Front half of the case of a small dashboard robot. Datum: middle of the underside, z up, face toward -y.

- Case outline: radius 21.85 at z = 0, narrowing 1° to z = 31, then a dome to z = 44.6.
- Rear half starts at y = 0.1, a fine gap that lets the screws clamp the inner frame and not the shells' edges. Its rebate starts 0.55 inside the skin and ends at y = 0.7.
- Four 1.7 mm thread-forming screws at x = ±17.1, z = 5.4 and 31, with tips at y = -3.8. They clamp an inner frame at y = 0; its lower two cups, 3.8 bore and 1.1 deep, need locating.
- A face surround, 29 x 27 with bowed sides, comes through from behind at z = 16.4. The case's front there is flat at y = -14.5.
- A helmet slides over with 0.2 play, its chin band 2.6 high, and lands on the crown with up to 15 N. It must not rattle: two sprung catches on the rear half draw it down and rearward.
- A flat touch foil, the part of a 6.6 radius disc ahead of y = -0.8, sits under the crown at z = 42.6.
- The works should show. -20 to 70 °C; 50,000 a year.

The works should show and the crown takes the helmet's push, so this is clear PC, injection moulded. Everything is drawn fore and aft without slides, and floor and bosses have 0.6° of draft.

The wall is 1.2 mm. Under the crown it thickens to 2.0 mm and gives the foil a flat seat. A lip 0.55 thick and 0.6 long enters the rear half's rebate with 0.1 play.

Four 3.6 mm bosses with 1.45 mm pilots take 3.8 mm of screw: 2.1 mm of full thread, after the 0.3 mm lead-in and before the 1.4 mm point. They stand off the side wall on 0.7 mm ribs, which avoids a thick lump that would sink and show. The ribs start 1.4 mm from the seam, so the 1.1 mm cups slide fully over the lower bosses.

The face opening leaves 0.15 mm round the surround. Below the flat face, a foot 1.5 mm high keeps the full round outline and backs the helmet's chin. A pad on it, 15 mm wide and 0.18 proud, takes up nearly all of the 0.2 mm play, and the catches draw the chin against it.

The part in CadQuery (millimetres):

```python
"""Front shell."""

import math
import cadquery as cq

DRAFT = 0.6
WALL, RIB_T = 1.2, 0.7
SMALL_CHAMFER = 0.3  # on the pilots and the lip
CORE_R = 21.85
CORE_TAPER = 1
SHOULDER_Z = 31
CROWN_Z = 44.6
DOME_FULLNESS = 0.56
FACE_Y = -14.5
FACE_Z = 16.4  # middle of the face opening
FOOT_H = 1.5
CHIN_PAD_W, CHIN_PAD_H = 15, 0.18  # on the foot's edge; the catches draw the helmet's chin against it
LIP_T = 0.55
LIP_L = 0.6
LAND_Z = CROWN_Z - 2  # flat for the touch electrode
NOSE_PLAY = 0.15  # round the face surround, in the flat face
PILOT_D = 1.45
PILOT_FLOOR = 0.9
BOSS_D = 3.6
CASE_SCREW_X, CASE_SCREW_ZS = 17.1, (5.4, 31)
CASE_SCREWS = [(side * CASE_SCREW_X, z) for z in CASE_SCREW_ZS for side in (-1, 1)]
FULLNESS = 3.4
NOSE_ROWS = [(-13, 14.5, 13.5), (-13.9, 14.47, 13.48), (-14.8, 14.35, 13.4), (-15.7, 13.95, 13.15), (-16.6, 13.15, 12.65)]  # y, half width, half height
CUP_H = 1.1


def forward(y):
    """Workplane across the core at y; it extrudes toward the face."""
    return cq.Workplane("XZ", origin=(0, y, 0))


def rise(run, angle=DRAFT):
    return abs(run) * math.tan(math.radians(angle))


def core_radius(z):
    return CORE_R - z * math.tan(math.radians(CORE_TAPER))


def squircle(a, b, fullness, y=0):
    """Points of a rounded square with bowed sides, of half sizes a and b."""
    turns = [math.radians(t) for t in range(0, 360, 10)]
    reach = [(abs(math.cos(t)) ** fullness + abs(math.sin(t)) ** fullness) ** (-1 / fullness) for t in turns]
    return [(-a * r * math.sin(t), y + b * r * math.cos(t)) for r, t in zip(reach, turns)]


def dome(inset):
    """Bezier points from the shoulder to the crown, inset from the core's skin."""
    r1 = core_radius(SHOULDER_Z) - inset
    top = CROWN_Z - inset
    handle = DOME_FULLNESS * (top - SHOULDER_Z)
    return [(r1, SHOULDER_Z), (core_radius(SHOULDER_Z + handle) - inset, SHOULDER_Z + handle), (DOME_FULLNESS * r1, top), (0, top)]


def bullet(inset, floor=-1):
    """The core as a solid of revolution, inset from its skin."""
    curve = dome(inset)
    return (
        cq.Workplane("XZ")
        .polyline([(0, floor), (core_radius(floor) - inset, floor), curve[0]])
        .bezier(curve)
        .close()
        .revolve(360, (0, 0, 0), (0, 1, 0))
    )


def shell_half(inset, start, end):
    """The core between two y, inset from its skin, on a floor that is drafted from the seam."""
    return (
        cq.Workplane("YZ")
        .polyline([(start, inset), (end, inset + rise(end - start)), (end, CROWN_Z + 1), (start, CROWN_Z + 1)])
        .close()
        .extrude(CORE_R + 1, both=True)
        .intersect(bullet(inset))
    )


def seam_outline(inset):
    r0 = core_radius(inset) - inset
    curve = dome(inset)
    return (
        cq.Workplane("XZ")
        .polyline([(-r0, inset), (r0, inset), curve[0]])
        .bezier(curve)
        .bezier([(-x, z) for x, z in reversed(curve)])
        .close()
    )


def screw_bosses():
    """The front shell's four bosses stand off the side wall, each tied to it by a thin rib."""
    length, rib_y = -FACE_Y - WALL / 2, -CUP_H - 0.3
    bosses = forward(0).pushPoints(CASE_SCREWS).circle(BOSS_D / 2).extrude(length, taper=-DRAFT)
    ribs = (
        forward(rib_y)
        .pushPoints([(x + math.copysign(BOSS_D, x), z) for x, z in CASE_SCREWS])
        .rect(2 * BOSS_D, RIB_T)
        .extrude(length + rib_y, taper=-DRAFT)
    )
    return bosses.union(ribs).intersect(bullet(WALL / 2))


def pilot(length):
    """Hole for a thread-forming screw, from the seam forward, with its lead-in."""
    r = PILOT_D / 2
    return (
        cq.Workplane("XY")
        .polyline([
            (0, 0),
            (r + SMALL_CHAMFER, 0),
            (r, -SMALL_CHAMFER),
            (r - rise(length - SMALL_CHAMFER), -length),
            (0, -length),
        ])
        .close()
        .revolve(360, (0, 0, 0), (0, 1, 0))
    )


def electrode_land():
    return (
        cq.Workplane("XY")
        .box(CORE_R, CORE_R, 2, centered=(True, True, False))
        .rotate((0, 0, 0), (1, 0, 0), DRAFT)
        .translate((0, 0, LAND_Z))
    )


shell = shell_half(0, 0, -CORE_R - 1)

chin_pad = (
    cq.Workplane("YZ")
    .polyline([(FACE_Y, rise(FACE_Y)), (-CORE_R - 1, rise(CORE_R + 1)), (-CORE_R - 1, 2 * FOOT_H), (FACE_Y, 2 * FOOT_H)])
    .close()
    .extrude(CHIN_PAD_W / 2, both=True)
    .intersect(bullet(-CHIN_PAD_H))
)
shell = shell.union(chin_pad)

# the flat face, over a foot that fills the helmet's chin
flat_face = (
    cq.Workplane("YZ")
    .polyline([(FACE_Y, FOOT_H), (-CORE_R - 1, FOOT_H - rise(CORE_R + 1 + FACE_Y)), (-CORE_R - 1, CROWN_Z), (FACE_Y, CROWN_Z)])
    .close()
    .extrude(CORE_R, both=True)
)
shell = shell.cut(flat_face)

lip = (
    seam_outline(WALL - LIP_T)
    .extrude(-LIP_L)
    .faces(">Y")
    .edges()
    .chamfer(SMALL_CHAMFER)
    .cut(seam_outline(WALL).extrude(-LIP_L))
)
shell = shell.union(lip)

shell = shell.cut(shell_half(WALL, 0, FACE_Y + WALL).cut(electrode_land()))
shell = shell.union(screw_bosses())

for x, z in CASE_SCREWS:
    hole = pilot(-FACE_Y - PILOT_FLOOR).translate((x, 0, z))
    shell = shell.cut(hole.intersect(bullet(PILOT_FLOOR)))

nose = squircle(NOSE_ROWS[0][1] + NOSE_PLAY, NOSE_ROWS[0][2] + NOSE_PLAY, FULLNESS, FACE_Z)
opening = (
    forward(FACE_Y + WALL)
    .spline(nose, periodic=True, parameters=list(range(len(nose) + 1)), makeWire=True)
    .extrude(WALL)
)
result = shell.cut(opening)
```
